A transformer's core stands on rubber and needs steadying at the top, at both ends, without passing its hum to the case. This part links a core clamp to the case wall.

- Datum: the axis of an M8 bolt in the clamp, at the top of the 10 mm rubber pad that the part stands on.
- A second pad, against the wall, has its face 37.5 mm outboard of the datum. Its M8 bolt is 23 mm up and 54.5 mm along the wall.
- The other end of the core is the mirror image; one part number for both is wanted.
- Height between core and wall holes can vary by 4 mm either way.
- Load: 560 N towards or away from the wall, in a truck jolt.
- Keep within 22 mm inboard of the datum, clear of the lifting shackles.
- 2,000 a year, indoors.

Two faces at right angles, each against a pad, make this a plain angle: 3 mm S235, laser cut with one bend and powder coated. It is 90 mm wide, with a 56 mm foot and a 72 mm upright. The foot ends 18.5 mm inboard of the clamp bolt, clear of the shackles.

To serve both ends, the holes are symmetrical. The foot has two 9 mm holes at 31.5 mm either side of the middle, and the upright has slots at 23 mm either side; each end uses one of each. The slots are 17 x 9 mm and upright, giving an M8 bolt 4 mm of travel up or down. Three further slots are spare.

With the wall bolt 4 mm high in its slot, the jolt bends the angle by 560 N x 25.5 mm = 14.3 Nm. If only 50 mm of the width works, that is 190 MPa, below the steel's 235. The offset between the bolts also twists it on its rubber, which a test must settle.

The part in CadQuery (millimetres):

```python
"""Top bracket.

The origin is at the wall pad's face, level with the foot's underside, in the middle of the width; x points to the wall.
The brief's datum, the clamp bolt, is at x = -37.5, and at y = -31.5 at one end of the core or 31.5 at the other.
"""

import cadquery as cq

BOTH = (-1, 1)
M8_CLEAR = 9
SHEET, PLATE = 1.5, 3  # both are bent to an inside radius of one thickness
WIDTH = 578
PAD_T = 10
PAD_X = 240
STACK = 127
FLANGE_HOLE = 18
BRACKET_W, BRACKET_FOOT, BRACKET_H, BRACKET_Y = 90, 56, 72, -50
BRACKET_SLOT_L, BRACKET_SLOT_Y, BRACKET_SLOT_Z = 17, 23, (23, 50)
WALL_X = WIDTH / 2 - SHEET
PAD_Y = STACK / 2 + FLANGE_HOLE
BRACKET_X = WALL_X - PAD_T

bracket = (
    cq.Workplane("XZ")
    .polyline([
        (-BRACKET_FOOT, 0),
        (0, 0),
        (0, BRACKET_H),
        (-PLATE, BRACKET_H),
        (-PLATE, PLATE),
        (-BRACKET_FOOT, PLATE),
    ])
    .close()
    .extrude(BRACKET_W / 2, both=True)
    .edges(cq.selectors.NearestToPointSelector((0, 0, 0)))
    .fillet(2 * PLATE)
    .edges(cq.selectors.NearestToPointSelector((-PLATE, 0, PLATE)))
    .fillet(PLATE)
)

slots = (
    cq.Workplane("YZ")
    .pushPoints([(s * BRACKET_SLOT_Y, z) for s in BOTH for z in BRACKET_SLOT_Z] + [(0, BRACKET_SLOT_Z[0])])
    .slot2D(BRACKET_SLOT_L, M8_CLEAR, 90)
    .extrude(-PLATE)
)
holes = (
    cq.Workplane("XY")
    .pushPoints([(PAD_X - BRACKET_X, s * (PAD_Y + BRACKET_Y)) for s in BOTH])
    .circle(M8_CLEAR / 2)
    .extrude(PLATE)
)

result = bracket.cut(slots).cut(holes)
```
